Two round housings flank a drone's tilting camera, one on each side of its yoke. Measure outward from the yoke's side face and along it from the tilt axis. On the left, a gear 16 mm across on the tilt axis meshes with a 15 mm pinion 14.5 mm behind it. Their teeth reach out 2.6 mm, and the gear's 4.5 mm hub and the servo shaft reach 3.5 mm. A spring in the gear's recess reaches 3.3 mm, and its leg rests on a 1.2 mm post that stands 3.5 mm out from the yoke, 7.5 mm behind the tilt axis and 4.75 mm above the line between the axes. On the right, a hollow trunnion 7.6 mm across ends at 3.4 mm, and the camera's lead runs back from it and reaches 3.1 mm. The housing keeps dust and fingers out, and stops gear and trunnion from wandering outward. The yoke has two 1.3 mm locating holes, 7.6 mm behind the tilt axis and 7.1 mm to either side of the line between the axes. Each side wall of the yoke, about 1.2 mm thick, also has a slot 4.7 mm wide and open at the top, which takes the servo shaft's collar on the left and the camera's lead on the right. The hull's wall is 8 mm out. Its ceiling is 11.1 mm above the pinion's axis, and the ends of the rear mounts hang 1 mm below the ceiling. The camera sways on these soft mounts, which are six times as stiff upward as sideways. Both sides together need 100,000 a year.

Gear side and trunnion side can share one part if the outline is symmetrical about the line through the two axes. It is, so a single mould makes all 100,000.

The cheek is an ABS cup, 4.8 mm deep. It is drawn as two arcs of 9.4 and 8.9 mm radius joined by tangents, and follows the gears closely: inside its wall of about 1.2 mm, the teeth of both gears have a little over 0.2 mm of room. The 1.2 mm outer face puts the inside 3.6 mm from the yoke. That leaves the gear's hub 0.1 mm of end float, so the cheek serves as its thrust stop and no clip is needed.

Two 1.25 mm pegs enter the yoke's holes and place the cheek while adhesive sets round the rim. The outer edge is rounded by 0.8 mm. For sway, about 3.2 mm remain sideways to the hull, and 1.2 mm upward to the ends of the mounts, which are much stiffer that way.

The cheek alone doesn't keep dust out: its rim bridges the yoke's slot and leaves an opening 4.7 mm wide and 1.2 mm deep at the top of each housing. Below the rim the slot also opens inward to the yoke's inside, which has no lid. A tongue on the rim couldn't reach behind the pinion, and would cost the cheek its symmetry. So a plug of closed-cell foam, 4.7 mm wide and 1 mm thick, is glued into each slot before the cheeks go on.

The left plug is 8 mm high and goes in after the servo and before the pinion. A round hollow in its foot sits over the shaft's 4.6 mm collar, because a flat foot would leave a gap on each side; adhesive fills the last 0.2 mm beside the collar. The right plug is 11.2 mm high, with a round foot like the slot's, and is slit from the foot to sit astride the camera's lead. Both lie flush with the wall's inner side, and so about 0.2 mm behind the yoke's face, where the pinion turns. That would leave a slit under the cheek's rim, so the rim's adhesive is also laid across the top 1 mm of each plug, thick enough to fill the 0.2 mm, and kept off the pinion's teeth just below.

CAD program (CadQuery, mm):

```python
"""Cheek. z runs outward from the camera's middle, so the yoke's side face lies at z = 13.2; x runs from the tilt axis toward the pinion's."""

import math
import cadquery as cq

SMALL_WALL = 1.2
DRAFT = 0.7
BOSS_DRAFT = 1
CHEEK_R, CHEEK_TAIL_R, CHEEK_X, CHEEK_PEG = 9.4, 8.9, (11.8, 13.2, 18), (7.6, 7.1)
MODULE = 0.5
GEAR_TEETH = 30
PINION_TEETH = 28
MESH = MODULE * (GEAR_TEETH + PINION_TEETH) / 2


def taper(height, draft=DRAFT):
    return abs(height) * math.tan(math.radians(draft))


def post(x, y, z0, z1, d, draft=BOSS_DRAFT):
    """A round boss of diameter d at its tip z0, which thickens toward its root z1."""
    return cq.Solid.makeCone(d / 2, d / 2 + taper(z1 - z0, draft), z1 - z0, cq.Vector(x, y, z0), cq.Vector(0, 0, 1))


def polar(centre, radius, angle):
    return centre[0] + radius * math.cos(math.radians(angle)), centre[1] + radius * math.sin(math.radians(angle))


def cheek_outline(z, inset=0.0):
    """Round the gear at the origin and the pinion on +x."""
    lean = math.degrees(math.acos((CHEEK_R - CHEEK_TAIL_R) / MESH))
    big = [polar((0, 0), CHEEK_R - inset, a) for a in (lean, 180, -lean)]
    small = [polar((MESH, 0), CHEEK_TAIL_R - inset, a) for a in (-lean, 0, lean)]
    return (
        cq.Workplane("XY", origin=(0, 0, z))
        .moveTo(*big[0])
        .threePointArc(big[1], big[2])
        .lineTo(*small[0])
        .threePointArc(small[1], small[2])
        .close()
        .val()
    )


def cheek_prism(z0, z1, inset=0.0, draft=DRAFT):
    return cq.Solid.makeLoft([cheek_outline(z0, inset), cheek_outline(z1, inset + taper(z1 - z0, draft))], True)


CHEEK_PEGS = [(CHEEK_PEG[0], sign * CHEEK_PEG[1]) for sign in (1, -1)]

_, seam, face = CHEEK_X
cheek = (
    cq.Workplane(obj=cheek_prism(seam, face))  # the rim bridges the yoke's slot, which a foam plug closes
    .faces(">Z")
    .edges()
    .fillet(0.8)
    .cut(cq.Workplane(obj=cheek_prism(seam, face - SMALL_WALL, SMALL_WALL - 0.05)))
)
for x, y in CHEEK_PEGS:
    cheek = cheek.union(cq.Workplane(obj=post(x, y + math.copysign(0.2, y), seam, face - 0.5, 2.4)))

pegs = cq.Workplane("XY", origin=(0, 0, seam - 1.2)).pushPoints(CHEEK_PEGS).circle(1.25 / 2).extrude(1.2)

result = cheek.union(pegs)
```
